Rear block of an automatic paint spray gun: it carries air at 7 bar and holds the gun. Datum: front joint face and needle axis; x runs rearward.
- Head: 44 mm square; four M4 screws on a 34 mm square, reaching x 6.4; 3 mm dowel 10 mm aside, 12 up, reaching x 5; gasket 38x16x1.5; air leaves 12 mm either side.
- Needle 4 mm with O-ring 4x1.5; 9.95 mm spacer to x 8, draining at x 3.
- Piston 33.85 mm, x 40.5 to 46.5, stroke 5; stem 7.9 mm, O-ring 8x1.5; its 90° nose shuts the air at x 26.
- Housing: M40x1, x 40 to 51.
- Two M10x1 valves on top, x 18.5, 12 mm either side; 4.2 mm seats 6 mm above the axis; O-ring 8.5x1 under each hexagon.
- G1/4 air, G1/8 signal.
- 12.55 mm cross bar below the needle; side keys 25x2.5, 3.5 deep.
- 2,000 yearly.

Air only, and a robot's arm to carry it, point to aluminium. 6061-T6 is turned from 59 mm bar, milled to the 44 mm square and anodised, so the piston can run directly in the 34 mm bore.

The needle's bores lie on one axis. The piston's nose closes on a 90° seat at x 26. From the 7 mm throat ahead of it, two drillings slanted 26° rise to the valve wells. They are drilled through the valves' own mouths, so they need no plugs. Below each seat a 4.5 mm drilling runs forward to the joint.

The bar bore is 12.7 mm, 11.2 mm below the needle at x 15.7. That leaves 1.35 mm of wall under the throat and 4.45 mm beneath the bar for two M5 set screws. The screw holes stop at 9.5 mm, 1.1 mm short of the bar bore. The gasket lies in a 1.2 mm recess, which squeezes it 20% when the faces meet.

The part in FreeCAD (millimetres):

```python
"""Body."""

import FreeCAD as App
import Part
from FreeCAD import Vector
from math import cos, radians, tan


def cone(big, small, included):
    """The length of a cone between two diameters."""
    return (big - small) / 2 / tan(radians(included / 2))


def groove_outline(groove, from_d):
    """The floor of a groove and its way back to the diameter it is cut from."""
    d, start, width = groove
    return [(d, start), (d, start + width), (from_d, start + width)]


G14, G14_DRILL = (13.16, 1.337), 11.8  # ISO 228 G1/4
G18, G18_DRILL = (9.73, 0.907), 8.8  # ISO 228 G1/8
M4 = (4, 0.7)
M4_DRILL = 3.3
M5 = (5, 0.8)
FINE = 1  # the pitch of the housing's and the valves' threads
HOUSING_THREAD = 40
VALVE_THREAD = 10
RELIEF = 2
RELIEF_UNDER = 1.5
POINT, CARBIDE_POINT = 118, 140
EDGE, LEAD_IN, THREAD_LEAD = 0.3, 0.5, 0.7
BLOCK, BEVEL = 44, 3
HALF = BLOCK / 2
BLANK_D = 59
SCREW_CIRCLE = 48
SCREW_SQUARE = SCREW_CIRCLE * cos(radians(45))
SCREW_TAP_DEPTH = 8.4
SCREW_DRILL_DEPTH = 9.5
AIR_Y = 12
AIR_D = 4.5
DOWEL_D = 3
DOWEL_AT = (10, 12)
DOWEL_HOLE = 6
DOWEL_PLAY = 0.1
GASKET_RECESS, GASKET_SEAT = (39.5, 17.5), 1.2  # squeezed 20% and 82% full
POCKET_D = 10
PACKING_LENGTH = 3.2
PACKING_X = -5.2
SPACER_LENGTH = 10
SPACER_PLAY = 0.2
WEEP_D = 2
SPACER_X = PACKING_X + PACKING_LENGTH
WEEP_X = SPACER_X + SPACER_LENGTH / 2
AIR_GLAND_D, AIR_GLAND_X, AIR_GLAND_DEPTH = 6.6, SPACER_X + SPACER_LENGTH + SPACER_PLAY, 1.8
PORT_MOUTH = 0.4
PORT_DEPTH = 16
PORT_THREAD_DEPTH = 14
BODY_LENGTH, BARREL_D, BODY_CONE = 40, 43.8, 40
ROD_D, ROD_X, ROD_DROP = 12.7, 15.7, 11.2
KEY_SLOT_LENGTH, KEY_SLOT_WIDTH, KEY_SLOT_DEPTH, SET_SCREW_Y = 25.5, 2.6, 4, 16
VALVE_X, PILOT_X = 18.5, 32.5
PILOT_DEPTH, PILOT_THREAD_DEPTH, PILOT_LINK_D, PILOT_LINK_Z = 13, 10, 2.5, 10.4  # for an 8 long stud
INLET_X, INLET_D = 30, 7
VALVE_THREAD_DEPTH, VALVE_WELL_DEPTH, VALVE_SEAT_D, VALVE_SEAT_DEPTH = 9.6, 14.5, 4.2, 24.5
VALVE_MOUTH_D, VALVE_MOUTH = 10.3, 1.6  # for the O-ring under the hexagon
VALVE_WELL_D = VALVE_THREAD - FINE
VALVE_SEAT = VALVE_WELL_DEPTH + cone(VALVE_WELL_D, VALVE_SEAT_D, POINT)
RISER_Y, RISER_SLANT, RISER_DEPTH = 13.9, 26, 25  # drilled through the valves' mouths
SPIGOT_X, CYLINDER_D, CYLINDER_X, STEM_BORE = 51, 34, 40, 8
AIR_SEAT_X, AIR_SEAT_D, AIR_THROAT_D, AIR_THROAT_X, NEEDLE_WAY = 26, 7.7, 7, 16, 4.5
AIR_GALLERY, STEM_GROOVE = (10.4, AIR_SEAT_X, 8), (10.6, 36.7, 2)
BODY_RELIEF = (HOUSING_THREAD - RELIEF_UNDER, BODY_LENGTH, RELIEF)

# Outlines: diameter, place along the axis and, on some corners, a chamfer
BODY_OUTSIDE = [(BLANK_D, 0), (BLANK_D, BODY_LENGTH - cone(BLANK_D, BARREL_D, BODY_CONE)), (BARREL_D, BODY_LENGTH),
                *groove_outline(BODY_RELIEF, HOUSING_THREAD), (HOUSING_THREAD, SPIGOT_X, THREAD_LEAD)]
BODY_POCKET = [(POCKET_D + 2 * EDGE, 0), (POCKET_D + 2 * EDGE, GASKET_SEAT), (POCKET_D, GASKET_SEAT + EDGE), (POCKET_D, AIR_GLAND_X),
               (AIR_GLAND_D, AIR_GLAND_X, EDGE), (AIR_GLAND_D, AIR_GLAND_X + AIR_GLAND_DEPTH)]
BODY_CYLINDER = [
    (NEEDLE_WAY, AIR_THROAT_X - cone(AIR_THROAT_D, NEEDLE_WAY, CARBIDE_POINT)), (AIR_THROAT_D, AIR_THROAT_X),
    (AIR_THROAT_D, AIR_SEAT_X - cone(AIR_SEAT_D, AIR_THROAT_D, 90)), (AIR_SEAT_D, AIR_SEAT_X),
    *groove_outline(AIR_GALLERY, STEM_BORE), (STEM_BORE, STEM_GROOVE[1]), *groove_outline(STEM_GROOVE, STEM_BORE),
    (STEM_BORE, CYLINDER_X, EDGE), (CYLINDER_D, CYLINDER_X), (CYLINDER_D, SPIGOT_X - 2 * LEAD_IN), (CYLINDER_D + 2 * LEAD_IN, SPIGOT_X)]
VALVE_WELL = [
    (VALVE_MOUTH_D + PORT_MOUTH, 0), (VALVE_MOUTH_D, PORT_MOUTH / 2), (VALVE_MOUTH_D, VALVE_MOUTH),
    (VALVE_THREAD, VALVE_MOUTH), (VALVE_THREAD, VALVE_THREAD_DEPTH), (VALVE_WELL_D, VALVE_THREAD_DEPTH),
    (VALVE_WELL_D, VALVE_WELL_DEPTH), (VALVE_SEAT_D, VALVE_SEAT), (VALVE_SEAT_D, VALVE_SEAT_DEPTH)]
PILOT_PORT = [(G18[0] + PORT_MOUTH, 0), (G18[0], PORT_MOUTH / 2), (G18[0], PILOT_THREAD_DEPTH),
              (G18_DRILL, PILOT_THREAD_DEPTH), (G18_DRILL, PILOT_DEPTH)]
INLET_PORT = [(G14[0] + PORT_MOUTH, 0), (G14[0], PORT_MOUTH / 2), (G14[0], PORT_THREAD_DEPTH),
              (G14_DRILL, PORT_THREAD_DEPTH), (G14_DRILL, PORT_DEPTH), (INLET_D, PORT_DEPTH), (INLET_D, HALF)]
X, Y, Z = Vector(1, 0, 0), Vector(0, 1, 0), Vector(0, 0, 1)


def turned(outline):
    """The solid between an outline and its axis, along X."""
    corners = [Vector(outline[0][1], 0, 0)]
    corners += [Vector(at, d / 2, 0) for d, at, *_ in outline]
    corners.append(Vector(outline[-1][1], 0, 0))
    points = [corners[0]]
    for i, (d, at, *chamfer) in enumerate(outline, 1):
        if chamfer:
            for neighbour in (corners[i - 1], corners[i + 1]):
                side = neighbour - corners[i]
                points.append(corners[i] + side * (chamfer[0] / side.Length))
        else:
            points.append(corners[i])
    points += [corners[-1], corners[0]]
    return Part.Face(Part.makePolygon(points)).revolve(Vector(0, 0, 0), X, 360)


def top(outline, x, y=0):
    """A turned shape that goes down from the top."""
    shape = turned(outline)
    shape.Placement = App.Placement(Vector(x, y, HALF), App.Rotation(Y, 90))
    return shape


def underside(outline, x, y=0):
    """A turned shape that goes up from the underside."""
    shape = turned(outline)
    shape.Placement = App.Placement(Vector(x, y, -HALF), App.Rotation(Y, -90))
    return shape


def hole(at, along, d, depth):
    return Part.makeCylinder(d / 2, depth, Vector(*at), along)


def drilling(at, along, d, depth):
    """A drilled hole with its point, from above the face that the drill enters."""
    point = cone(d, EDGE, POINT)
    shank = Part.makeCylinder(d / 2, depth + d, at - along * d, along)
    return shank.fuse(Part.makeCone(d / 2, EDGE / 2, point, at + along * depth, along))


def slot(at, along, across, length, width, way):
    """A slot with round ends, by its overall length."""
    at = Vector(*at)
    straight, side, end = along * ((length - width) / 2), across * (width / 2), along * (length / 2)
    a, b = at - straight - side, at + straight - side
    c, d = at + straight + side, at - straight + side
    wire = Part.Wire([
        Part.LineSegment(a, b).toShape(), Part.Arc(b, at + end, c).toShape(),
        Part.LineSegment(c, d).toShape(), Part.Arc(d, at - end, a).toShape()])
    return Part.Face(wire).extrude(way)


def block():
    flat = HALF - BEVEL
    corners = [(HALF, -flat), (HALF, flat), (flat, HALF), (-flat, HALF),
               (-HALF, flat), (-HALF, -flat), (-flat, -HALF), (flat, -HALF), (HALF, -flat)]
    square = Part.makePolygon([Vector(0, y, z) for y, z in corners])
    return Part.Face(square).extrude(X * SPIGOT_X)


body = turned(BODY_OUTSIDE).common(block())

# Spacer pocket, cylinder, air seat and the needle's way
cuts = [turned(BODY_POCKET), turned(BODY_CYLINDER)]

# Joint face
cuts.append(slot((0, 0, 0), Y, Z, *GASKET_RECESS, X * GASKET_SEAT))
cuts.append(hole((0, 0, 0), X, NEEDLE_WAY, AIR_THROAT_X))
for y in (-SCREW_SQUARE / 2, SCREW_SQUARE / 2):
    for z in (-SCREW_SQUARE / 2, SCREW_SQUARE / 2):
        cuts.append(hole((0, y, z), X, M4[0], SCREW_TAP_DEPTH))
        cuts.append(hole((0, y, z), X, M4_DRILL, SCREW_DRILL_DEPTH))
for y in (-AIR_Y, AIR_Y):
    cuts.append(hole((0, y, 0), X, AIR_D, VALVE_X))
cuts.append(hole((0, *DOWEL_AT), X, DOWEL_D + DOWEL_PLAY, DOWEL_HOLE))

# Valve wells, their seats, and the risers that feed them
for side in (-1, 1):
    cuts.append(top(VALVE_WELL, VALVE_X, side * AIR_Y))
    along = App.Rotation(X, -side * RISER_SLANT).multVec(Vector(0, 0, -1))
    cuts.append(drilling(Vector(VALVE_X, side * RISER_Y, HALF), along, AIR_D, RISER_DEPTH))

# Pilot port G1/8 and its link to the cylinder
cuts.append(top(PILOT_PORT, PILOT_X))
cuts.append(hole((PILOT_X, 0, PILOT_LINK_Z), X, PILOT_LINK_D, CYLINDER_X - PILOT_X))

# Cap air inlet G1/4 and the weep hole
cuts.append(underside(INLET_PORT, INLET_X))
cuts.append(hole((WEEP_X, 0, -HALF), Z, WEEP_D, HALF))

# Mounting bore, key slots and set screws
cuts.append(hole((ROD_X, -HALF, -ROD_DROP), Y, ROD_D, BLOCK))
for side in (-1, 1):
    cuts.append(slot((ROD_X, side * HALF, -ROD_DROP), X, Z, KEY_SLOT_LENGTH, KEY_SLOT_WIDTH, Y * (-side * KEY_SLOT_DEPTH)))
    cuts.append(hole((ROD_X, side * SET_SCREW_Y, -HALF), Z, M5[0], HALF - ROD_DROP))

for tool in cuts:
    body = body.cut(tool)

result = body.removeSplitter()
Part.show(result)
```
